Last housing of a robot arm, between the wrist and the tool, 6,000 a year. Datum: z = 0 where the wrist's spigot ends, tool toward −z.

- Wrist: 67.88 mm spigot, ten radial M3 countersunk screws at z = 4.15, ±30° to ±150°; 3 mm dowel at 180°, 2.5 mm proud. An 8.5 mm rubber band seats on 74 mm.
- Circuit board: 62 mm, underside at −16, three M3 on a 55 circle at 60°, 180° and 300°.
- Force sensor: 56 mm, back face at −23.6, six M3 threads on a 42 circle from 0°. Its lead goes up to the board.
- Tool flange: 63 mm, fixed to the sensor only, from −28.6 to −42.1. It must not touch you; an O-ring in its rim, 1.5 mm thick in a 61.6 mm groove, seals the gap.
- M8 × 1 socket at 0°, z = −8.5.

Worst moment 51 N·m. Splashes.

All the main faces are round and share one axis, so I turn it from 6061 bar and drill it afterwards. At 6,000 a year, and with this many finished faces, a casting would save little.

It is 75 mm outside. At the top a 74/68 mm collar takes the spigot. Below it a 64 mm bore takes the board, which lies on a step at −16. Under that a 3.1 mm deck carries the sensor, centred by a recess 2 mm deep. Tilting by 51 N·m pulls about 0.8 kN on the most loaded of six M3. An 18 mm hole in the deck passes the lead.

The skirt ends at −35.6 and is 64 mm inside. That leaves 0.5 mm round the flange, so tool forces go through the sensor, and squeezes the O-ring to 1.2 mm. The M8 socket sits on a flat spot with 4.5 mm of wall behind it. Anodised.

The part in CadQuery (millimetres):

```python
"""Tool housing."""

import cadquery as cq

TOOL_LENGTH = 99.6
PILOT_PLAY = 0.04
LEAD_IN, EDGE = 0.5, 0.3
PITCH = 0.5  # M3
CLEARANCE = 3.4
SUNK_HEAD = 6.72
SEAM_COLLAR, SEAM_BORE, SEAM_BAND, SEAM_SINK = 74, 68, 8.5, 0.15
SEAM_ANGLES = [side * a for side in (1, -1) for a in range(30, 180, 30)]  # five a side
COLLAR_GAP = 0.2
SLIDE_RING = 1
DOWEL_D, DOWEL_NOTCH, DOWEL_ANGLE = 3, 3.2, 180
SMALL_END = -48
SMALL_FACE = SMALL_END - SLIDE_RING - SEAM_BAND
FACE_PROUD, FACE_THICK = 6.5, 10.5
SENSOR_D, SENSOR_THICK, SENSOR_CIRCLE, SENSOR_BOLTS, SENSOR_HOLE = 56, 8, 42, 6, 18

D = 75
LENGTH = TOOL_LENGTH + SMALL_FACE - FACE_PROUD
SOCKET_Z, SOCKET, SOCKET_FACE, SOCKET_SPOT = -8.5, 8, 36.5, 12
BORE, STEP = 64, -16
WELL, DECK = 49, -20.5
SKIRT = 64
BOARD_CIRCLE, BOARD_SCREW, BOARD_THREAD = 55, 3, 5.5
SENSOR_Z = -(TOOL_LENGTH + SMALL_FACE) + FACE_THICK + SENSOR_THICK

r, hole = D / 2, SENSOR_HOLE / 2
pilot = (SENSOR_D + PILOT_PLAY) / 2
top = SEAM_BAND - COLLAR_GAP

housing = (
    cq.Workplane("XZ")
    .polyline([
        (SKIRT / 2, -LENGTH + LEAD_IN), (SKIRT / 2 + LEAD_IN, -LENGTH),
        (r - 1, -LENGTH), (r, -LENGTH + 1),
        (r, 0), (SEAM_COLLAR / 2, 0), (SEAM_COLLAR / 2, top),
        (SEAM_BORE / 2 + LEAD_IN, top), (SEAM_BORE / 2, top - LEAD_IN),
        (SEAM_BORE / 2, 0), (BORE / 2, 0), (BORE / 2, STEP),
        (WELL / 2, STEP), (WELL / 2, DECK),
        (hole + EDGE, DECK), (hole, DECK - EDGE),
        (hole, SENSOR_Z + EDGE), (hole + EDGE, SENSOR_Z),
        (pilot, SENSOR_Z), (pilot, SENSOR_Z - 2 + EDGE), (pilot + EDGE, SENSOR_Z - 2),
        (SKIRT / 2, SENSOR_Z - 2),
    ])
    .close()
    .revolve(360, (0, 0, 0), (0, 1, 0))
)

# Sensor screws
housing = housing.cut(
    cq.Workplane("XY", origin=(0, 0, DECK))
    .polarArray(SENSOR_CIRCLE / 2, 0, 360, SENSOR_BOLTS)
    .circle(CLEARANCE / 2)
    .extrude(SENSOR_Z - DECK)
)

# Tapped holes for the board, with the tap drill's run-out below the thread
for d, depth in ((BOARD_SCREW, BOARD_THREAD), (BOARD_SCREW - PITCH, BOARD_THREAD + 2 * PITCH)):
    housing = housing.cut(
        cq.Workplane("XY", origin=(0, 0, STEP))
        .polarArray(BOARD_CIRCLE / 2, 60, 360, 3)
        .circle(d / 2)
        .extrude(-depth)
    )

# Socket in the side, with its spot face
socket_plane = cq.Workplane("YZ", origin=(SOCKET_FACE, 0, SOCKET_Z))
housing = housing.cut(socket_plane.circle(SOCKET_SPOT / 2).extrude(3))
housing = housing.cut(socket_plane.circle(SOCKET / 2).extrude(-8))

# Countersunk screw holes and the dowel's notch
mouth = (SUNK_HEAD + 2 * SEAM_SINK) / 2
screw = CLEARANCE / 2
wall = (SEAM_COLLAR - SEAM_BORE) / 2
screw_hole = (
    cq.Workplane("XZ", origin=(SEAM_COLLAR / 2, 0, top / 2))
    .polyline([(0.1, 0), (0.1, mouth + 0.1), (screw - mouth, screw), (-wall - 1, screw), (-wall - 1, 0)])
    .close()
    .revolve(360, (0, 0, 0), (1, 0, 0))
)
for angle in SEAM_ANGLES:
    housing = housing.cut(screw_hole.rotate((0, 0, 0), (0, 0, 1), angle))

notch_floor = top / 2 - DOWEL_D / 2 - EDGE
notch = (
    cq.Workplane("XY")
    .box(wall + 2, DOWEL_NOTCH, SEAM_BAND, centered=(False, True, False))
    .translate((SEAM_BORE / 2 - 1, 0, notch_floor))
    .rotate((0, 0, 0), (0, 0, 1), DOWEL_ANGLE)
)

result = housing.cut(notch)
```
